A toothed belt turns a robot's tool shaft through its spline nut. This part takes the belt's pull to the nut. Datum: the nut's upper end face, z up.

- Nut: 43.5 mm across, six M5 threads on a 36 mm circle in its end. A 20 mm shaft runs through it.
- The nut's still bearing ring, 56 mm across, ends at z -3; the arm's floor lies at z -12.
- Belt: 3GT, 20 mm wide, from z -8.5 to 11.5. The driving pulley has 18 teeth and flanges; the ratio is 4:1.
- Above, another pulley's 46 mm neck turns separately and reaches down to z 10, with screw heads to z 7.2.
- Peak torque 12 N m, up to 2,000°/s, both ways.
- Yearly need: 500.

The ratio fixes 72 teeth, 68 mm over the tips. The belt's lower part runs level with the nut's bearing, so the pulley is a bell: a 58 mm bore drops over the 56 mm ring with 1 mm of air all round, and the rim round it is still 3.9 mm thick under the tooth grooves.

A 3 mm web lies on the nut's face. Below it a 2 mm deep seat of 43.5 mm centres the pulley on the nut, so the screws only clamp. At 12 N m each of the six sees 12 / (0.018 × 6) = 111 N.

Above the web a 50 mm recess takes the screw heads and the neighbour's neck. The toothing is 21 mm wide and has no flanges, since those of the driving pulley guide the belt.

It is turned from toothed 6061 bar, which saves cutting teeth, then drilled in a jig.

The model, in CadQuery:

```python
"""Roll pulley. A bell over the spline nut's bearing, centred on the nut's end.

Here z = 0 is the pulley's lower end, 9 mm below the nut's upper end face.
"""

import math
import cadquery as cq

CLEAR = {3: 3.4, 4: 4.5, 5: 5.5, 6: 6.6, 8: 9}
LEAD_IN = 0.5

ARM_Z0 = 235
NUT_D = 56
SPLINE_NUT = dict(d=43.5, length=63, face_z=259, flange_z=ARM_Z0, circle=36, screws=6, turn=0)
BELT_PITCH = 3
CORD_HEIGHT = 0.38
GROOVE_DEPTH, GROOVE_ROOT_R, GROOVE_FLANK_R, GROOVE_OFFSET, GROOVE_TIP_R = 1.14, 0.85, 1.52, 0.61, 0.25
ROLL_TEETH_2 = (18, 72)
LOWER_Z = 250
LOWER_W = 21
WEB = 3
PULLEY_BORE = 21
PULLEY_RECESS = 50
PULLEY_REGISTER = 2


def turned(corners):
    """A solid of revolution from (diameter, z) corners."""
    return cq.Workplane("XZ").polyline([(d / 2, z) for d, z in corners]).close().revolve(360, (0, 0, 0), (0, 1, 0))


def pulley_d(teeth):
    """Over the tips, which lie under the belt's cords."""
    return round(teeth * BELT_PITCH / math.pi - 2 * CORD_HEIGHT, 2)


def toothed_outline(teeth):
    """Round 3GT grooves: a root arc between two flank arcs, and rounded tips."""
    tip = pulley_d(teeth) / 2
    root, flank = cq.Vector(tip - GROOVE_DEPTH + GROOVE_ROOT_R, 0), cq.Vector(tip, -GROOVE_OFFSET)
    apart, radius = GROOVE_FLANK_R + GROOVE_TIP_R, tip - GROOVE_TIP_R
    turn = math.acos((flank.Length**2 + radius**2 - apart**2) / (2 * flank.Length * radius))
    angle = math.atan2(flank.y, flank.x) + turn
    blend = cq.Vector(radius * math.cos(angle), radius * math.sin(angle))
    joint = root + (root - flank).normalized() * GROOVE_ROOT_R
    mouth = flank + (blend - flank).normalized() * GROOVE_FLANK_R
    crest = blend.normalized() * tip

    def at(k, x, y):
        """A point of the first groove, turned to groove k."""
        t = 2 * math.pi * k / teeth
        return (x * math.cos(t) - y * math.sin(t), x * math.sin(t) + y * math.cos(t))

    outline = cq.Workplane("XY").moveTo(crest.x, -crest.y)
    for k in range(teeth):
        outline = (
            outline.radiusArc(at(k, mouth.x, -mouth.y), -GROOVE_TIP_R)
            .radiusArc(at(k, joint.x, -joint.y), GROOVE_FLANK_R)
            .threePointArc(at(k, tip - GROOVE_DEPTH, 0), at(k, joint.x, joint.y))
            .radiusArc(at(k, mouth.x, mouth.y), GROOVE_FLANK_R)
            .radiusArc(at(k, crest.x, crest.y), -GROOVE_TIP_R)
            .radiusArc(at(k + 1, crest.x, -crest.y), -tip)
        )
    return outline.close()


face = SPLINE_NUT["face_z"] - LOWER_Z
seat_z = face - PULLEY_REGISTER

# The nut's clearance, its seat with a lead-in, the bore and the upper recess
hollow = turned([
    (0, 0),
    (NUT_D + 2, 0),
    (NUT_D + 2, seat_z),
    (SPLINE_NUT["d"] + 2 * LEAD_IN, seat_z),
    (SPLINE_NUT["d"], seat_z + LEAD_IN),
    (SPLINE_NUT["d"], face),
    (PULLEY_BORE, face),
    (PULLEY_BORE, face + WEB),
    (PULLEY_RECESS, face + WEB),
    (PULLEY_RECESS, LOWER_W),
    (0, LOWER_W),
])

screws = (
    cq.Workplane("XY", origin=(0, 0, face))
    .polarArray(SPLINE_NUT["circle"] / 2, 0, 360, SPLINE_NUT["screws"])
    .circle(CLEAR[5] / 2)
    .extrude(WEB)
)

result = toothed_outline(ROLL_TEETH_2[1]).extrude(LOWER_W).cut(hollow).cut(screws)
```
